- One sheet of the 80 mm stator stack of an eight-pole motor at 3000 rpm, so 200 Hz. Datum: the centre.
- Bore 104 mm, for a rotor of 102.6 mm.
- Twelve coils on bobbins slide outward onto the teeth from the bore. A bobbin's hollow narrows to 14.0 mm, and its large cheek, 32.4 mm wide, lies flat 77 mm from the centre.
- Wedges between the teeth are 16.5 mm wide and 1.5 mm thick, with their inner face at 52.8 mm. They slide in lengthwise and hold the bobbins.
- Aluminium housing with a 170 mm bore, heated to 200 °C for fitting. It must still grip at 130 °C against 86 Nm.
- An 8 mm guide pin reaches in to 82 mm radius, behind one tooth.
- 240,000 a year.

At 200 Hz the iron loss matters, so I use 0.5 mm M400-50A sheet. Varnish on both sides insulates the sheets and bonds them into a stack. At 240,000 a year a progressive die is the clear choice.

The teeth are parallel, 13.8 mm wide, and have no tips, because a wound bobbin must pass over them. Notches 1.7 mm high take the wedges with 0.1 mm of play on each face. Beside each tooth the slot floor is straight at 77 mm, so the cheek lies flat. That leaves 6 mm of yoke at the slot corners. With twelve teeth and eight poles the yoke's peak flux is about 0.58 of a tooth's, which would take 8.0 mm at the teeth's flux density. So the yoke works about a third harder than the teeth, and saturates first.

The outside is 170.3 mm. Aluminium outgrows steel by about 0.0016 mm/K at this size, so 0.12 mm of the fit is left at 130 °C. A notch 8.3 mm wide and 3.55 mm deep runs on the pin. Four 4 mm holes behind teeth line the sheets up for stacking.

CAD program (CadQuery, mm):

```python
"""Stator lamination."""

import math
import cadquery as cq

TEETH, STATOR_D, STATOR_BORE, STATOR_SHEET = 12, 170, 104, 0.5  # the sheet with its varnish
SHRINK_FIT = 0.3  # the housing goes on at 200 C; 0.12 of the fit is left when the motor runs at 130 C
TOOTH_W, TOOTH_ROOT, ROOT_HALF = 13.8, 77, 18.2
STACKING_HOLE = 4
STATOR_HOLE_CIRCLE = 161
STATOR_HOLE_ANGLES = (30, 120, 210, 300)
NOTCH_W = 8.3
NOTCH_DEPTH = 3.4
WEDGE_W = 16.5
WEDGE_T = 1.5
WEDGE_AT = 52.8
WEDGE_PLAY = 0.2


def polar(radius, angle):
    return radius * math.cos(math.radians(angle)), radius * math.sin(math.radians(angle))


def lean(length, angle):
    return length * math.tan(math.radians(angle))


def stator_slot():
    """Corners of the slot that lies along X, from the bore round the wedge notches and the root back to the bore."""
    half = 180 / TEETH
    flank = lambda x: (x, lean(x, half) - TOOTH_W / 2 / math.cos(math.radians(half)))
    on_tooth = lambda u, v: tuple(a + b for a, b in zip(polar(u, half), polar(v, half - 90)))
    low, high, notch = WEDGE_AT - WEDGE_PLAY / 2, WEDGE_AT + WEDGE_T + WEDGE_PLAY / 2, WEDGE_W / 2 + WEDGE_PLAY
    side = [flank(STATOR_BORE / 2 - 2), flank(low), (low, notch), (high, notch), flank(high), on_tooth(TOOTH_ROOT, TOOTH_W / 2), on_tooth(TOOTH_ROOT, ROOT_HALF)]
    return [(x, -y) for x, y in side] + side[::-1]


slot = cq.Workplane("XY").polyline(stator_slot()).close().extrude(STATOR_SHEET)

sheet = (
    cq.Workplane("XY")
    .circle((STATOR_D + SHRINK_FIT) / 2)
    .circle(STATOR_BORE / 2)
    .extrude(STATOR_SHEET)
    .polarArray(0, 180 / TEETH, 360, TEETH)
    .eachpoint(slot.val(), combine="cut")
    .pushPoints([polar(STATOR_HOLE_CIRCLE / 2, a) for a in STATOR_HOLE_ANGLES])
    .circle(STACKING_HOLE / 2)
    .cutBlind(STATOR_SHEET)
    .pushPoints([(0, -STATOR_D / 2)])
    .rect(NOTCH_W, 2 * NOTCH_DEPTH)
    .cutBlind(STATOR_SHEET)
)

result = sheet
```
